One of four leaning legs of a robot's tower. The tower carries the pivot of a swinging arm, which folds down against this leg and its twin.

The datum is the middle of the leg's foot, with x toward the working end, y outward and z up.
- The foot stands on a level bracket. The head meets the level underside of a tube, its middle at x = 252, y = -114, z = 1,150. Both neighbours are welded 6061 aluminium.
- Cross bars join it at heights of 545 and 890 mm.
- A number plate lies on its outer face, held by M4 screws at heights of 810 and 900 mm.
- A rubber pad with one M4 screw sits on the face away from the working end, at 615 mm. The folded arm can press it with 340 N.
- Only the outside of the leg can be reached once it is welded.
- One is needed a year.

The ends are welded to aluminium, so the leg is 6061-T6 square tube, 25.4 mm with a 1.6 mm wall, sawn and drilled in a jig.

From foot to head it is √(252² + 114² + 1,150²) = 1,183 mm long. Both ends are compound cuts, about 12.3° one way and 5.8° the other, so they sit level on the bracket and under the head tube.

The pad's 340 N acts near mid-length. Taken as a beam held only at its ends, the leg sees 100 N m, about 105 MPa at the pad's hole. The metal there is about 60 mm from the nearest weld and keeps its full strength.

A 1.6 mm wall is too thin to tap, and a nut cannot be reached inside. The three screw positions are 6 mm holes through one wall, for M4 rivet nuts set from outside.

The part in CadQuery (millimetres):

```python
"""Far sign leg: it stands at the end of the robot away from the working end.

The tube is built lying along x about its middle: foot toward -x, outer face on +y, the pad's face on +z.
The places below are the robot's, with z from the floor: the middle of the foot is at x = -234, y = 210, z = 299.9.
"""

import math
import cadquery as cq

TUBE = 25.4
WALL = 1.6
NUT_HOLE = 6
TOP_Z = 284
INNER_Y = 210
FRAME_TOP = TOP_Z + TUBE / 2
FOOT_X = -234
HEAD_X = 18
HEAD_Y = 96
SHOULDER_Z = 1469
HEAD_TUBE_H = 38.1
ANGLE_T = 3.2
FOOT_Z, HEAD_Z = FRAME_TOP + ANGLE_T, SHOULDER_Z - HEAD_TUBE_H / 2
LEAN = math.atan2(INNER_Y - HEAD_Y, HEAD_Z - FOOT_Z)  # of each side, inward
NUMBER_SCREW_Z = (1110, 1200)
LEG_PAD_Z = 915

# The leg's own axes: x up its length, y square to its side of the tower.
foot, head = cq.Vector(FOOT_X, INNER_Y, FOOT_Z), cq.Vector(HEAD_X, HEAD_Y, HEAD_Z)
up = (head - foot).normalized()
own = cq.Plane((foot + head) * 0.5, xDir=up, normal=up.cross(cq.Vector(0, math.cos(LEAN), math.sin(LEAN))))
level = cq.Vector(own.xDir.z, own.yDir.z, own.zDir.z)  # the robot's vertical, in the leg's axes


def leg_station(z):
    """How far along the leg from its middle height z comes."""
    return (z - (FOOT_Z + HEAD_Z) / 2) / up.z


length = 2 * leg_station(HEAD_Z)
stock = length + 2 * TUBE

part = cq.Workplane("XY").box(stock, TUBE, TUBE).cut(
    cq.Workplane("XY").box(stock, TUBE - 2 * WALL, TUBE - 2 * WALL)
)

# both ends are sawn level with the floor
for way in (-1, 1):
    end = cq.Plane((way * length / 2, 0, 0), normal=level * way)
    part = part.cut(cq.Workplane(end).rect(4 * TUBE, 4 * TUBE).extrude(3 * TUBE))

# holes through one wall: number screws in the outer face, one in the pad's face
number_holes = (
    cq.Workplane("XZ", origin=(0, TUBE / 2, 0))
    .pushPoints([(leg_station(z), 0) for z in NUMBER_SCREW_Z])
    .circle(NUT_HOLE / 2)
    .extrude(2 * WALL)
)
pad_hole = (
    cq.Workplane("XY", origin=(leg_station(LEG_PAD_Z), 0, TUBE / 2))
    .circle(NUT_HOLE / 2)
    .extrude(-2 * WALL)
)

result = part.cut(number_holes).cut(pad_hole)
```
